Front cover of a hand-lever hydraulic valve. The spool comes out through it and the lever hangs on it. Sizes are from the joint face, outward, and from the spool axis.

- Body: flat end, 28 H7 register 4 mm deep, face O-ring groove 40 mm outside, four M8 threads on a 40 mm square.
- Spool: 17.994 mm, sliding ±5 mm. Its full diameter may draw back to 12.5 mm from the joint.
- Spool seals, bought: O-ring 17.8 × 2.4, back-up ring 1.25 mm thick, snap-in wiper 18 × 24 × 4.8. Oil behind them reaches 7 MPa.
- Lever pivot: a 5 mm cross pin, 28 mm out and 15 mm above the axis, loaded with 2.75 kN either way along the spool.
- The lever's fork is 12.5 mm wide. Its roof passes 5.5 mm from the pin's centre, and its back corners sweep to 16.8 mm from the joint.
- Knocks, rain and dust. 3,000 a year.

A lever that gets knocked pulls on this cover, so it is ductile iron GJS-600, sand cast with the pivot lug in one piece.

The lug is 12 mm wide and 9 mm high. Beside the reamed hole 48 mm² remains, which 2.75 kN loads to 57 MPa. Its nose is rounded to 4 mm, so no point of it lies more than 4.7 mm from the pin's centre and the fork's roof swings past.

The plate is 15 mm thick, 1.8 mm short of the lever's sweep. A 27.98 mm spigot centres it in the body.

The bore is 18.2 mm, so the iron doesn't carry the spool. The seal groove, 22 × 4.4 mm, starts at the joint face and squeezes the O-ring by 17%. The wiper groove, 24 × 4 mm, starts at 6.5 mm, which puts the lip at 11.3 mm, always on the full diameter. Spigot, bore and both grooves are cut in one set-up to keep them in line.

CAD program (CadQuery, mm):

```python
"""Lever cover."""

import cadquery as cq

BODY_L = 100
END = BODY_L / 2
DRAFT = 2
REGISTER_D = 28
GLAND_D = 22
GLAND_W = 4.4
SCREW_SPAN = 40
COVER_W, COVER_R, FLANGE_T, CORNER_R, BLEND = 56, 8, 11.5, 9, 1.5
SEAT_D, SEAT_Z, SCREW_HOLE = 16, 10, 9
FRONT_T = 15  # thin enough for the lever's fork to swing clear
SPIGOT_D, SPIGOT_L, STEM_BORE = REGISTER_D - 0.02, 3.5, 18.2  # the front seal's groove begins at the joint face
WIPER_D = 24
WIPER_W = 4
WIPER_Z = 6.5
WIPER_MOUTH = 20.5
LUG_R, LUG_W, LUG_NOSE, LUG_BLEND = 4.5, 12, 4, 1.5
PIVOT_X = 78
PIVOT_RISE = 15
LUG_TOP = PIVOT_X - END + LUG_R
PIN_D = 5


def cast_cover(thickness):
    """A square plate with a recess for each screw head, as cast."""
    plate = cq.Sketch().rect(COVER_W, COVER_W).vertices().fillet(COVER_R)
    pocket = cq.Sketch().rect(4 * CORNER_R, 4 * CORNER_R).vertices().fillet(CORNER_R)
    recess = (
        cq.Workplane("XY", origin=(0, 0, FLANGE_T))
        .placeSketch(pocket)
        .extrude(thickness, taper=-DRAFT)
        .edges("<Z")
        .fillet(BLEND)
        .val()
    )
    pitch = SCREW_SPAN + 2 * CORNER_R
    return (
        cq.Workplane("XY")
        .placeSketch(plate)
        .extrude(thickness, taper=DRAFT)
        .rarray(pitch, pitch, 2, 2)
        .cutEach(lambda loc: recess.moved(loc))
        .edges("%CIRCLE")
        .filter(lambda e: abs(e.Center().z - FLANGE_T) < 0.01 and e.Center().Length > COVER_W / 2 + 5)
        .fillet(BLEND)
    )


def cylinder(diameter, z, length):
    return cq.Workplane("XY", origin=(0, 0, z)).circle(diameter / 2).extrude(length)


lug = cq.Workplane("XY", origin=(0, PIVOT_RISE, FRONT_T)).rect(LUG_W, 2 * LUG_R).extrude(LUG_TOP - FRONT_T)
lug_foot = cq.selectors.BoxSelector(
    (-LUG_W / 2 - 0.1, PIVOT_RISE - LUG_R - 0.1, FRONT_T - 0.1),
    (LUG_W / 2 + 0.1, PIVOT_RISE + LUG_R + 0.1, FRONT_T + 0.1),
)
cover = (
    cast_cover(FRONT_T)
    .union(lug)
    .edges(lug_foot)
    .fillet(LUG_BLEND)
    .edges("|X and >Z")
    .fillet(LUG_NOSE)
)

cover = (
    cover.copyWorkplane(cq.Workplane("XY", origin=(0, 0, FRONT_T)))
    .rarray(SCREW_SPAN, SCREW_SPAN, 2, 2)
    .cboreHole(SCREW_HOLE, SEAT_D, FRONT_T - SEAT_Z)
)

spigot = cylinder(SPIGOT_D, -SPIGOT_L, SPIGOT_L).edges("<Z").chamfer(0.5)
pin_hole = cq.Workplane("YZ").center(PIVOT_RISE, PIVOT_X - END).circle(PIN_D / 2).extrude(LUG_W, both=True)

result = (
    cover.union(spigot)
    .cut(cylinder(STEM_BORE, -FRONT_T, 2 * FRONT_T))
    .cut(cylinder(GLAND_D, 0, GLAND_W))
    .cut(cylinder(WIPER_D, WIPER_Z, WIPER_W))
    .cut(cylinder(WIPER_MOUTH, WIPER_Z, FRONT_T))
    .cut(pin_hole)
)
```
